A motor-driven stainless screw, M8 × 0.5, raises a microscope's focus deck through this nut. Yearly need: 60, one per instrument.

Datum is the deck's underside on the screw's axis, z up. The deck is 14 thick with a 14 mm hole right through. The screw comes from below and ends at z 7 in mid-travel; the deck moves 0.5 up and down from there. A bearing's face lies at z −6 in mid-travel, and the space round the screw is 44 square.

The deck's weight, 50 N, always presses down on the nut; a stalled motor can push with 500 N. Movement is slow and frequent, with a little grease, and focus must not jump. The nut must not turn or work loose in the deck.

Slow sliding on a stainless screw under light grease calls for bronze, and a round part with a fine thread belongs on the lathe.

The load comes down from the deck, so I put a flange under it, 20 across and 4 thick. The weight rests on metal. The press fit keeps the nut from turning, and from being drawn out if the motor stalls on its way down. The flange leaves 1.5 to the bearing when the deck is lowest.

The body is 14.04 in a 14 hole and 8.5 long, with a small chamfer to start it straight. The thread runs through all 12.5. Even with the deck at the top, about 10 of it is on the screw, some 20 turns. At 6.5 mm² a turn, 50 N gives about 0.4 MPa, so wear should be slow. The weight keeps the thread on one flank, and no second nut is needed.

The part in CadQuery (millimetres):

```python
"""Fine nut."""

import cadquery as cq

LEAD_IN = 0.4
NUT_PRESS = 0.003  # a bronze nut over its hole, as a share of the diameter
SCREW_D = 8
FINE_NUT_D = 14
FINE_NUT_L = 8.5


nut = (
    cq.Workplane("XY", origin=(0, 0, -4))
    .circle(20 / 2)
    .extrude(4)
    .edges("%CIRCLE")
    .chamfer(LEAD_IN)
    .faces(">Z")
    .workplane()
    .circle(round(FINE_NUT_D * (1 + NUT_PRESS), 2) / 2)
    .extrude(FINE_NUT_L)
    .faces(">Z")
    .edges()
    .chamfer(LEAD_IN)
    .faces(">Z")
    .workplane()
    .hole(SCREW_D)
)

result = nut
```
